Three of these in a row slow down the steering drive of a pool cleaner, each by 3.2 to 1; that makes 90,000 a year. Each turns freely on a 6 mm stainless shaft, in water with some grit. Measure along the shaft from the gear's rear thrust face. A driving pinion of 10 teeth covers -0.5 to 5.4 mm, and the driven wheel of 32 teeth covers 6.5 to 10.5 mm or, after the last and worst placed of the three, 5.9 to 10.7 mm at its widest, and to 10.4 mm at its narrowest. Both are on a parallel shaft 26.25 mm away. The teeth are module 1.25, 20°, with profile shifts of +0.35 on pinions and -0.35 on wheels. The next gear on the same shaft starts at 11 mm and rubs on this one's front end. The worst placed of the three passes on 40 N at its output teeth, at about one turn a minute.

Wheel and pinion are one acetal moulding, which runs wet on the stainless shaft in a 6.2 mm bore. The wheel has 32 teeth and the pinion 10, for 3.2 to 1.

The wheel is 4 mm wide, since it sees only 40 / 3.2, or 12.5 N. The pinion is 5.9 mm wide and covers its mate fully. With 4.5 mm in contact at worst on the last gear and a form factor of about 0.3, the 40 N gives 40 / (4.5 × 1.25 × 0.3), some 24 MPa at the root. The roots are fully rounded to keep the peak down.

The whole gear is 10.9 mm long, which leaves 0.1 mm of end play. It is gated round the bore on the pinion's end, not on a tooth. The gate marks stand 4.6 mm from the axis, so the thrust nose at the other end is only 7.8 mm across and runs inside the marks of the gear behind it. The wheel's web is recessed to 2.5 mm.

The model, in CadQuery:

```python
"""Compound gear."""

import math
import cadquery as cq

DRAFT = 0.75
SLOPE = math.tan(math.radians(DRAFT))
BORE_D = 6.2
MODULE, WHEEL_TEETH, PINION_TEETH, SHIFT, BACKLASH = 1.25, 32, 10, 0.35, 0.2
WHEEL_W, PINION_W, HUB_L, HUB_D = 4, 5.9, 1, 9.6
NOSE_D, NOSE_L = 7.8, 0.6  # each wheel's thrust face runs inside the gate marks on the pinion behind it


def drafted(rise):
    return abs(rise) * SLOPE


def polar(r, degrees):
    return r * math.cos(math.radians(degrees)), r * math.sin(math.radians(degrees))


def peg(d, z0, z1, taper=1):
    """A round boss or hole that is d across at z0 and narrows toward z1 by the draft."""
    return (
        cq.Workplane("XZ")
        .polyline([(0, z0), (d / 2, z0), (d / 2 - taper * drafted(z1 - z0), z1), (0, z1)])
        .close()
        .revolve(360, (0, 0, 0), (0, 1, 0))
    )


def gear_outline(z, teeth, shift, addendum):
    """Involute teeth of 20 degrees with fully rounded roots, one of them on +x."""
    pitch, angle = MODULE * teeth / 2, math.radians(20)
    base, tip, root = pitch * math.cos(angle), pitch + MODULE * (addendum + shift), pitch - MODULE * (1.25 - shift)
    involute = lambda a: math.tan(a) - a
    thick = MODULE * (math.pi / 2 + 2 * shift * math.tan(angle)) - BACKLASH / 2
    half = lambda r: math.degrees(thick / (2 * pitch) + involute(angle) - involute(math.acos(min(base / r, 1))))
    foot = max(base, root)
    flank, step = foot + 0.4 * (tip - foot), 360 / teeth
    outline = cq.Workplane("XY", origin=(0, 0, z)).moveTo(*polar(foot, -half(foot)))
    for k in range(teeth):
        at = k * step
        outline = (
            outline
            .threePointArc(polar(flank, at - half(flank)), polar(tip, at - half(tip)))
            .lineTo(*polar(tip, at + half(tip)))
            .threePointArc(polar(flank, at + half(flank)), polar(foot, at + half(foot)))
            .threePointArc(polar(root, at + step / 2), polar(foot, at + step - half(foot)))
        )
    return outline.close()


def pinion(z):
    return gear_outline(z, PINION_TEETH, SHIFT, 0.9).extrude(PINION_W)


def wheel(back, face):
    """The large wheel with its recessed web and the thrust hub behind it."""
    return (
        gear_outline(back, WHEEL_TEETH, -SHIFT, 1)
        .extrude(face - back)
        .cut(peg(MODULE * (WHEEL_TEETH - 7), back, HUB_L + 1.5))
        .union(peg(HUB_D, NOSE_L, HUB_L + 1.5, taper=-1))
        .union(peg(NOSE_D, 0, NOSE_L, taper=-1))
    )


result = (
    wheel(HUB_L, HUB_L + WHEEL_W)
    .union(pinion(HUB_L + WHEEL_W))
    .faces(">Z")
    .workplane(origin=(0, 0, 0))
    .hole(BORE_D)
)
```
